At the foot of a vertical 27,000 rpm pump shaft sits a 6001 bearing: 28 mm outside, 8 mm wide. We need its carrier, 40 a year.

Let the bearing's lower face be 0. The motor housing above has a shoulder at +8 mm, with an 81 mm bore above it, 97 mm below it, and three M4 threads on 89 mm. The windings begin at +15 mm. From below, the oil sump's neck screws into the housing up to -1 mm; its bore is 90 mm. The shaft is 16 mm thick above the bearing.

The outer ring must float on two O-rings of 1.5 mm cord, to damp the shaft as it runs up. A wave washer, 0.8 mm high when pressed, pushes it down from above, and a 1.2 mm circlip catches it. Unbalance turns with up to 20 N. Returning oil must run through the bearing; any surplus must reach the sump below, which also needs a vent.

The ring has to float, so the seat is 28.3 mm, 0.15 mm clear all round. Two grooves of 30.4 mm leave 1.2 mm for the 1.5 mm cord, a squeeze of 20%. The circlip's groove lies so that the clip stands 0.2 mm below the ring and does not take the preload.

Above the seat a thin lip backs the wave washer. Its 23 mm opening leaves 3.5 mm round the shaft. The plate's top is a shallow funnel, from 63 mm down to that opening, which leads oil into the balls. Three 5 mm holes outside the funnel's rim pass the surplus and vent the sump.

A spigot of 80.9 mm centres the plate in the housing, and its top stays 3 mm under the windings. The three screw heads are sunk from below, clear of the sump's neck; their recesses just break the rim.

All these faces are round, so it is turned from 6061 bar, then drilled.

The part in OpenSCAD (millimetres):

```openscad
// Bearing plate. Its funnel leads the returning oil through the lower bearing.

$fn = 192;
eps = 0.01;

CLEAR_M4 = 4.5;
SUMP_THREAD = 100;
MOTOR_BORE = 80;
WAVE_GAP = 0.8;
BEARING_FLOAT = 0.2;
BEARING_CLIP = [29.4, 23.6, 1.2];
// each outer ring floats on two O-rings: the rotor passes its critical speed near 9000 rpm
DAMPER_DEEP = 1.2;
DAMPER_GROOVE = 2;
DAMPER_GAP = 0.15;
DAMPER_APART = 4;
BEARING_PLATE_PCD = 89;
LOWER_BEARING = [12, 17.1, 28, 8];
OVERFLOW_D = 5;
OVERFLOW_PCD = 70;
FUNNEL_D = 63;
FUNNEL_H = 2;
PLATE_SINK = 4.5;

seat = LOWER_BEARING[2] + 2 * DAMPER_GAP;
high = LOWER_BEARING[3];
groove = -BEARING_FLOAT - BEARING_CLIP[2] - 0.1;
top = high + 4;

// A stepped outline [r, z] from rows of diameter, from, to.
function steps(rows) = [for (row = rows) each [[row[0] / 2, row[1]], [row[0] / 2, row[2]]]];

// Heights of the two damping rings round a bearing that stands on z, from the top.
function damper_zs(bearing, z) = [for (way = [1, -1]) z + (bearing[3] + way * DAMPER_APART) / 2];

// The bore round that bearing, from top to bottom, with the grooves of its damping rings.
function damped_seat(bearing, z, top, bottom) =
    let (
        bore = bearing[2] / 2 + DAMPER_GAP,
        root = bearing[2] / 2 + DAMPER_DEEP,
        half = DAMPER_GROOVE / 2
    )
    [
        [bore, top],
        for (h = damper_zs(bearing, z))
            each [[bore, h + half], [root, h + half], [root, h - half], [bore, h - half]],
        [bore, bottom]
    ];

// Upright drills on a pitch circle, from z0 to z1.
module drills(pcd, count, d, z0, z1, start = 0) {
    for (k = [0 : count - 1])
        rotate([0, 0, start + 360 * k / count])
            translate([pcd / 2, 0, z0])
                cylinder(d = d, h = z1 - z0);
}

module carrier() {
    outside = [
        each steps([
            [40, -4, 0],
            [SUMP_THREAD - 3.4, 0, high],
            [MOTOR_BORE + 0.9, high, top - 0.5]
        ]),
        [MOTOR_BORE / 2, top],
        [FUNNEL_D / 2, top]
    ];
    inside = [
        each steps([[23, top - FUNNEL_H, high + WAVE_GAP]]),
        each damped_seat(LOWER_BEARING, 0, high + WAVE_GAP, -BEARING_FLOAT),
        each steps([
            [BEARING_CLIP[0], -BEARING_FLOAT, groove],
            [seat, groove, -4]
        ])
    ];

    difference() {
        rotate_extrude()
            polygon(concat(outside, inside));

        drills(BEARING_PLATE_PCD, 3, CLEAR_M4, -eps, high + eps);
        drills(BEARING_PLATE_PCD, 3, 2 * CLEAR_M4, -eps, PLATE_SINK);
        // overflows on the funnel's rim, which also vent the sump
        drills(OVERFLOW_PCD, 3, OVERFLOW_D, -eps, top + eps, start = 60);
    }
}

carrier();
```
